A battery rail cart needs a rear end plate, 60 a year. The battery rolls out through it on two rails. Measures run from the deck's underside and the cart's centreline.

- Deck 1,900 wide; skirts' outer faces at ±942, 171 deep; girder ends from 582 to 898 each side, 281 deep.
- Deck ribs at 0 and ±335, 102 deep.
- Battery: top at 286, between the rails.
- Rails: bars on edge, outer faces at ±319, from 396 to 498 deep. With the battery drawn out, each presses down with 4.5 kN at the plate.
- Emergency stop: 42 mm head at +500, 107 deep, its tip 3 mm inside the plate's outer face. A gloved hand must reach it.
- Alarm: 90 mm across at +430, from 269 to 394 deep, to be seen from behind.
- Charging gas: at least 92 cm2 of outlet in all, as high as possible, shared among the four fields between ribs and girders.

The battery's rails set the shape. A post beside each rail, 61 mm wide, reaches down to the rail's lower edge and is welded to its outer face. The 4.5 kN pulls 35 mm off the post's middle: 4,500 x 35 / (12.7 x 61² / 6) + 4,500 / (12.7 x 61) = 26 MPa. The posts end at ±380, so the alarm shows beside one of them.

Between the girders the plate is 187 mm deep, 99 mm above the battery. At the corners it is 287 mm deep and covers the girder ends.

Gas collects under the deck, so the outlets are notches in the top edge: four of 130 x 20 mm with rounded ends, one to each field, 97 cm2 in all. The stop gets a 110 mm square window, which leaves 34 mm round its head for fingers.

All of this is one outline in 12.7 mm S235, plasma cut.

CAD program (FreeCAD, mm):

```python
"""Rear plate. Its posts carry the battery's rails; it has the gas outlets and a window for the emergency stop.
Drawn as seen from behind the cart: Y = 0 is the deck's underside, with Y up, and X runs against the brief's measures across, so the stop's +500 is X = -500."""

import math
import FreeCAD as App
import Part
from FreeCAD import Vector

THIN = 4.76
HEAVY = 12.7
WIDTH = 1900
DECK_TOP = 620
UNDER = DECK_TOP - HEAVY
SKIRT_H = 171.45
SKIRT_Z = UNDER - SKIRT_H
LOBE_Z, LOBE_OUT, LOBE_IN, LOBE_R = 320, 905, 546, 15
NECK_Z, NECK_Y = 420, 447
REAR_POST_OUT = 380
VENT_YS, VENT_L, VENT_H = (-500, -168, 168, 500), 130, 20  # 97 cm2 right under the deck let the charging gas out, where EN 62485-3 asks 92
CELL_Y = 520
CELL_GAP = 8
PACK_Y = CELL_Y + 2 * CELL_GAP
TRAY_SIDE = PACK_Y / 2 + THIN
TRAY_SLIDE_THICK = 35
TRAY_SLIDE_Z = 160
TRAY_RAIL_H = 101.6
TRAY_RAIL_T = 9.525
TRAY_RAIL_Z = TRAY_SLIDE_Z - TRAY_RAIL_H / 2
SHIM_T = 1.9
TRAY_RAIL_OUT = TRAY_SIDE + TRAY_SLIDE_THICK + SHIM_T + TRAY_RAIL_T
STOP_Y = 500
STOP_Z = 500
STOP_WINDOW = 110


def both_sides(half):
    """A closed outline from its right half."""
    return [*half, *[(-x, y) for x, y in reversed(half)]]


def near(shape, *points):
    """The upright edges of a plate that lie at these points."""
    return [min(shape.Edges, key=lambda e: math.dist((e.CenterOfMass.x, e.CenterOfMass.y), point)) for point in points]


def vents(ys):
    """Notches for the charging gas, in an edge that meets the deck."""
    end, r = VENT_L / 2, VENT_H
    flat = end - r
    slot = Part.Wire([
        Part.LineSegment(Vector(-flat, -r, 0), Vector(flat, -r, 0)).toShape(),
        Part.Arc(Vector(flat, -r, 0), Vector(end, 0, 0), Vector(flat, r, 0)).toShape(),
        Part.LineSegment(Vector(flat, r, 0), Vector(-flat, r, 0)).toShape(),
        Part.Arc(Vector(-flat, r, 0), Vector(-end, 0, 0), Vector(-flat, -r, 0)).toShape(),
    ])
    notch = Part.Face(slot).extrude(Vector(0, 0, HEAVY))
    return [notch.translated(Vector(y, 0, 0)) for y in ys]


def end_plate(post):
    """Deep at the corners and shallow in the middle, where two posts come down."""
    half = [(WIDTH / 2, UNDER), (WIDTH / 2, SKIRT_Z), (LOBE_OUT, LOBE_Z), (LOBE_IN, LOBE_Z), (NECK_Y, NECK_Z), *post]
    points = [Vector(y, z - UNDER, 0) for y, z in both_sides(half[::-1])]
    outline = Part.makePolygon(points + points[:1])
    solid = Part.Face(outline).extrude(Vector(0, 0, HEAVY))
    return solid.makeFillet(LOBE_R, near(solid, (LOBE_OUT, LOBE_Z - UNDER), (-LOBE_OUT, LOBE_Z - UNDER)))


post = [(REAR_POST_OUT, NECK_Z), (REAR_POST_OUT, TRAY_RAIL_Z), (TRAY_RAIL_OUT, TRAY_RAIL_Z), (TRAY_RAIL_OUT, NECK_Z)]
plate = end_plate(post)

window = Part.makeBox(STOP_WINDOW, STOP_WINDOW, HEAVY, Vector(-STOP_Y - STOP_WINDOW / 2, STOP_Z - UNDER - STOP_WINDOW / 2, 0))
window = window.makeFillet(LOBE_R, [e for e in window.Edges if e.BoundBox.ZLength > HEAVY / 2])

for opening in [*vents(VENT_YS), window]:
    plate = plate.cut(opening)

result = plate.removeSplitter()
Part.show(result)
```
